Task: close the top of a toy's hand pump. Heights are from the barrel's rim.

- The barrel is ABS, 12.96 mm across outside at the rim, widening slightly downward, with a 10.3 mm bore. The cap is fixed to it permanently at the factory.
- The plunger's stem slides through. It is a cross, 4.7 mm over the tips with 1.8 mm arms, and moves 12 mm.
- A return spring stands on the cap, 6.8 mm outside and 5.8 mm inside. It presses with 2.5 N at rest and about 6 N with the plunger down.
- The plunger's 6 mm wide top stops against the cap's underside on every upstroke, up to three times a second.
- The space above the piston must breathe freely.
- Quantity: 20,000 a year.

Guide, spring seat, stop and air inlet can all be one plain turned shape, moulded in ABS so that it welds to the ABS barrel.

The hole is 4.94 mm across, 0.12 mm clear of the stem's tips. Because the stem is a cross, the four corners between its arms leave more than 5 mm² open, and the pump breathes there without a separate vent. The hole is smaller than the spring's 5.8 mm inside, so the coil has a full ring to stand on. It is also smaller than the plunger's 6 mm top, which therefore stops against the underside.

The disc is 2 mm thick to take the repeated knock of the upstroke. A skirt about 1 mm thick reaches 2 mm down outside the barrel. It centres the cap for welding and opens slightly downward to follow the barrel's taper. The mould parts at the skirt's edge.

The part in CadQuery (millimetres):

```python
"""Pump cap."""

from math import radians, tan
import cadquery as cq

DRAFT = 0.6
PUMP_D = 13.4
PUMP_FOOT = 9
PUMP_TOP = 30
PUMP_STEM = 4.7
PUMP_CAP = 2


def turned(profile):
    """A solid of revolution about z, from (radius, z) points."""
    return cq.Workplane("XZ").polyline(profile).close().revolve(360, (0, 0), (0, 1))


def lean(depth):
    return depth * tan(radians(DRAFT))


def make_pump_cap():
    """z = 0 on the barrel's rim; the stem's play lets the air in."""
    r, hole = PUMP_D / 2 - lean(PUMP_TOP - PUMP_FOOT), PUMP_STEM / 2 + 0.12
    return turned([(hole, 0), (r, 0), (r + 0.03, -2), (r + 1.05, -2), (r + 1, PUMP_CAP), (hole, PUMP_CAP)])


result = make_pump_cap()
```
